A fuel cell stack has a crowned aluminium top plate. Lifting handles and a terminal bracket must sit level on it, so each screw needs a piece that fills the wedge between crown and flat foot.

- Crown: radius 180 mm about a horizontal axis. The screw stands upright, 48 mm to the side of the crown's highest line.
- Flat foot above: its underside lies 1 mm below that highest line. The handle's post is 24 mm in diameter.
- Screw: M6, through a 6.6 mm hole in the crown.
- Room: a steel strap's edge passes 14.5 mm from the screw's axis.
- Load: the screw's tightening force, taken as 10 kN.
- Damp, salty air. 3,000 a year.

The wedge is fixed by the crown and the foot: 5.5 mm high at the screw, 2.6 mm at the inner edge and 9.3 mm at the outer. What remains to choose is the plan and the material.

I make it round, 24 mm across, so that it continues the handle's post and stays 2.5 mm clear of the strap. A round piece can be turned and parted from bar with its 6.6 mm hole. One milling cut at radius 180 then forms the saddle. That saddle also keeps the piece from turning under the screw.

Aluminium 6061-T6 matches the plate below it, which avoids a corrosion couple in salty air. Strength is no issue: 10 kN on 418 mm² is 24 MPa.

The model, in FreeCAD:

```python
"""Handle spacer. Levels a handle's post on the crown.

The origin lies on the screw's axis, at the foot's underside. The crown's highest line runs along y at x = -48, z = 1.
"""

import FreeCAD as App
import Part
from FreeCAD import Vector

CELLS, PITCH = 335, 1.0
LOWER_Z, LOWER_H = 38, 25
INSULATOR_T, END_SHEET_T = 8, 0.91  # the end sheets are 20 gauge
SHIM_T = 3.04
DECK_Z = LOWER_Z + LOWER_H
PACK_H = CELLS * PITCH + 2 * END_SHEET_T
CLEAR_H = PACK_H + SHIM_T  # between the insulators, the same in every stack
TOP_Z = DECK_Z + CLEAR_H + 2 * INSULATOR_T
TOP_H, CROWN_R = 31, 180
HANDLE_Z = TOP_Z + 30
HANDLE_SPAN = 96
POST_D = 24
HANDLE_HOLE = 6.6

# The crown's arc runs past the post on both sides, so a plain cylinder cuts it
crown = Part.makeCylinder(
    CROWN_R,
    2 * POST_D,
    Vector(-HANDLE_SPAN / 2, -POST_D, TOP_Z - HANDLE_Z + TOP_H - CROWN_R),
    Vector(0, 1, 0),
)

spacer = Part.makeCylinder(POST_D / 2, POST_D, Vector(0, 0, -POST_D))
spacer = spacer.cut(Part.makeCylinder(HANDLE_HOLE / 2, POST_D, Vector(0, 0, -POST_D)))
spacer = spacer.cut(crown)

result = spacer
Part.show(result)
```
